This part sets and holds the span of a spring divider. Its axis crosses two swivel posts, each 7 mm in diameter. Take the first post's axis as datum.

- The first post is tapped M4 right through; our part is bonded there and must not stick out behind.
- The second post has a 4.3 mm clearance hole. It is 10 mm from the datum when closed and 44.2 mm at the 200 mm span.
- Outside the second post sit a loose collar 5.5 mm long and an M4 nut 5.5 mm long.
- At the free end, a stop ball screws on after the nut. It has a blind M3 thread from 0.6 to 4.8 mm deep, in a hole 5.6 mm deep. It must seat firmly, no more than 75 mm from the datum.

Tension reaches 45 N. The thread sees constant use and some oil. Quantity: 8,000 a year.

At the widest setting the nut's outer face is 44.2 + 3.5 + 5.5 + 5.5 = 58.7 mm from the datum. The M4 length is 66.5 mm, with 2.5 mm of it behind the datum, so the ball seats at 64 mm. That leaves 5.3 mm of travel in reserve. The back end stops 1 mm inside the first post and still has about 6 mm of thread in it.

The free end steps down to an M3 stud 4 mm long, which lets the M4 nut pass over it. A plain neck, 2.7 mm across and 0.5 mm long, gives the thread room to end, so the ball pulls up against the 4 mm shoulder.

Strength is no issue: 45 N on M4 is about 5 MPa. Wear and knocks matter more, so I use 23MnB4 wire, necked on a header, with both threads rolled and then hardened. Both ends are chamfered 0.3 mm for starting.

CAD program (OpenSCAD, mm):

```openscad
// Screw. M4 from its back end, at z = 0 and 2.5 mm behind the first post's axis, to the shoulder that the ball seats on.

$fn = 96;

THREAD = 4;
SCREW_L = 66.5;
STUD = 3;
STUD_PITCH = 0.5;
STUD_L = 4;  // with a plain neck one pitch long
NECK_D = 2.7;
EDGE = 0.3;  // chamfer of both ends

rotate_extrude()
    polygon([
        [0, 0],
        [THREAD / 2 - EDGE, 0],
        [THREAD / 2, EDGE],
        [THREAD / 2, SCREW_L],
        [NECK_D / 2, SCREW_L],
        [NECK_D / 2, SCREW_L + STUD_PITCH],
        [STUD / 2, SCREW_L + STUD_PITCH],
        [STUD / 2, SCREW_L + STUD_L - EDGE],
        [STUD / 2 - EDGE, SCREW_L + STUD_L],
        [0, SCREW_L + STUD_L]
    ]);
```
